Design the foot that holds one end of a tubular door handle on the inner face of an air shower's door. The handle is pushed on last and must come off again.

- Tube: 22 mm outside, 15 mm bore. Its end stops 3 mm from the door's face.
- An M8 bolt passes through the foot and the door to the handle on the other side. Its head, 13 mm across, bears on the foot's end inside the tube.
- An M4 x 5 set screw in the tube's wall, 10 mm from the door's face, locks the handle. Driven flush, its tip is 6 mm from the tube's axis; the tip's flat is 2.5 mm wide.
- Load: 300 N on the handle away from the door, half of it on each foot.
- Wiped with isopropanol.
- Two doors with two feet each, 400 cabins a year: 1600.

Everything here is round about one axis, so it is a lathe part, cut from 304 bar to match the wiped surroundings.

A rim 26 mm in diameter and 3 mm thick sits on the door and covers the tube's end. From it a peg of 14.7 mm enters the 15 mm bore and ends 18 mm from the door. The bolt's head clamps on that end, out of sight. The through hole is 8.4 mm.

The set screw needs something to hold on to. A groove 4.2 mm wide, centred 10 mm from the door and turned down to 12 mm, takes its tip exactly when the screw is flush. The foot can then be fitted at any angle, and a burr from the tip stays below the surface. The groove's flank is 1.35 mm high. At 150 N, with only the 2.5 mm tip bearing, it sees 44 MPa. Between groove and bolt hole 1.8 mm of wall remains. Edges have 0.5 mm chamfers to lead the tube on.

The model, in FreeCAD:

```python
"""Handle spigot."""

import FreeCAD as App
import Part
from FreeCAD import Vector

HANDLE_D = 22
HANDLE_WALL = 3.5
ROSE_D = 26
ROSE_T = 3
PLUG_L, PLUG_LEAD, SPIGOT_BORE, GROOVE_D, GROOVE_W, GROOVE_Z = 18, 0.5, 8.4, 12, 4.2, 10
PLUG_R = HANDLE_D / 2 - HANDLE_WALL - 0.15


def spin(section):
    """Revolves a list of (radius, z) about z."""
    points = [Vector(r, 0, z) for r, z in section]
    profile = Part.Face(Part.makePolygon(points + points[:1]))
    return profile.revolve(Vector(0, 0, 0), Vector(0, 0, 1), 360)


def handle_foot(bore):
    """A rose, and a spigot that enters the handle's tube."""
    return spin([(bore / 2, 0), (ROSE_D / 2, 0), (ROSE_D / 2, ROSE_T - PLUG_LEAD), (ROSE_D / 2 - PLUG_LEAD, ROSE_T),
                 (PLUG_R, ROSE_T), (PLUG_R, PLUG_L - PLUG_LEAD), (PLUG_R - PLUG_LEAD, PLUG_L), (bore / 2, PLUG_L)])


part = handle_foot(SPIGOT_BORE)

# groove for the set screw
groove_base = Vector(0, 0, GROOVE_Z - GROOVE_W / 2)
groove = Part.makeCylinder(ROSE_D / 2, GROOVE_W, groove_base)
groove = groove.cut(Part.makeCylinder(GROOVE_D / 2, GROOVE_W, groove_base))

result = part.cut(groove)
Part.show(result)
```
